A small brushed motor needs a pinion for its shaft, to drive a nylon face gear at 3:1 in a toy gearbox.

- Shaft: 2 mm, knurled steel. Its end is 5.75 mm from the face gear's axis, which it would cross at right angles.
- Face gear: 27 teeth, module 0.5, 20 degrees, at radii 6.7 to 7.7. Seen from the shaft's axis, its tips are 2.0 mm away and its roots 3.0 mm.
- The motor's bearing boss ends 13.65 mm from the face gear's axis.
- Two screw bosses of the case, 4.2 mm across, flank the shaft. Their centres are 12.15 mm from the face gear's axis, measured along the shaft, and 4.9 mm to each side of the shaft's axis.
- On the other side, a slower gear passes 3.5 mm from the shaft's axis.
- 9,000 rpm, about 1.7 N mm when the motor stalls; it must not slip or walk along the shaft.
- Greased, closed case, 8,000 a year.

Three to one against 27 teeth means 9 teeth. So few would normally be cut thin at the root, so the profile is shifted outward by half a module. The tip radius is held to 2.9 mm, which keeps a land on each tooth, clears the face gear's roots by 0.1 mm and passes the slower gear by 0.6 mm.

The load is small: 1.7 / 2.25 = 0.75 N at the teeth. Acetal carries it and runs well on nylon. The pinion is a plain moulding with all its teeth in one mould half.

It is 4.7 mm long, though the mesh needs only 1 mm. The extra length is for grip on the shaft. The pinion sits from 5.95 to 10.65 mm from the face gear's axis, which leaves 0.4 mm to the screw bosses. The bore is 1.92 mm, a 0.08 mm press on the knurled 2 mm shaft, with 0.84 mm of wall left under the tooth roots. That stretches the bore by 4%, so first parts should be checked for cracks after some weeks on the shaft.

CAD program (CadQuery, mm):

```python
"""Motor pinion. The shaft's axis is z; z = 0 is the end toward the motor, 10.65 mm from the face gear's axis."""

from math import acos, cos, pi, radians, sin, tan
import cadquery as cq

TIGHT = 0.08
MODULE, PRESSURE, BACKLASH = 0.5, radians(20), 0.06
MOTOR_TEETH = 9
SHIFT = {9: 0.5, 36: -0.5, 15: 0.35, 30: -0.35}
ADDENDUM, DEDENDUM = 1.25, {9: 1.4, 36: 1.4, 15: 1.4, 30: 1.2}  # modules; long teeth stay in mesh when the bores' play is taken up
ADDENDUM_MOST = 1.3  # keeps a land on the tips of the pinions
PINION_L = 4.7
MOTOR_SHAFT_D = 2


def polar(r, angle):
    return r * cos(angle), r * sin(angle)


def gear_radii(teeth):
    """Root, base and tip radius."""
    pitch = MODULE * teeth / 2
    return pitch - (DEDENDUM[teeth] - SHIFT[teeth]) * MODULE, pitch * cos(PRESSURE), pitch + min(ADDENDUM + SHIFT[teeth], ADDENDUM_MOST) * MODULE


def half_tooth(teeth, r):
    """Half the angle that an involute tooth covers at the radius r."""
    at_r = acos(min(gear_radii(teeth)[1] / r, 1))
    thickness = MODULE * (pi / 2 + 2 * SHIFT[teeth] * tan(PRESSURE)) - BACKLASH
    return thickness / (MODULE * teeth) + tan(PRESSURE) - PRESSURE - tan(at_r) + at_r


def gear(teeth, z0, z1):
    """A spur gear with a tooth on +x."""
    root, base, tip = gear_radii(teeth)
    middle = (base + tip) / 2
    foot, waist, land = (half_tooth(teeth, r) for r in (base, middle, tip))
    pitch = 2 * pi / teeth
    profile = cq.Workplane("XY", origin=(0, 0, z0)).moveTo(*polar(root, foot - pitch))
    for k in range(teeth):
        at = k * pitch
        profile = (
            profile.lineTo(*polar(root, at - foot))
            .lineTo(*polar(base, at - foot))
            .threePointArc(polar(middle, at - waist), polar(tip, at - land))
            .lineTo(*polar(tip, at + land))
            .threePointArc(polar(middle, at + waist), polar(base, at + foot))
            .lineTo(*polar(root, at + foot))
        )
    return profile.close().extrude(z1 - z0)


def make_motor_pinion():
    return gear(MOTOR_TEETH, 0, PINION_L).faces(">Z").workplane(origin=(0, 0, PINION_L)).hole(MOTOR_SHAFT_D - TIGHT)


result = make_motor_pinion()
```
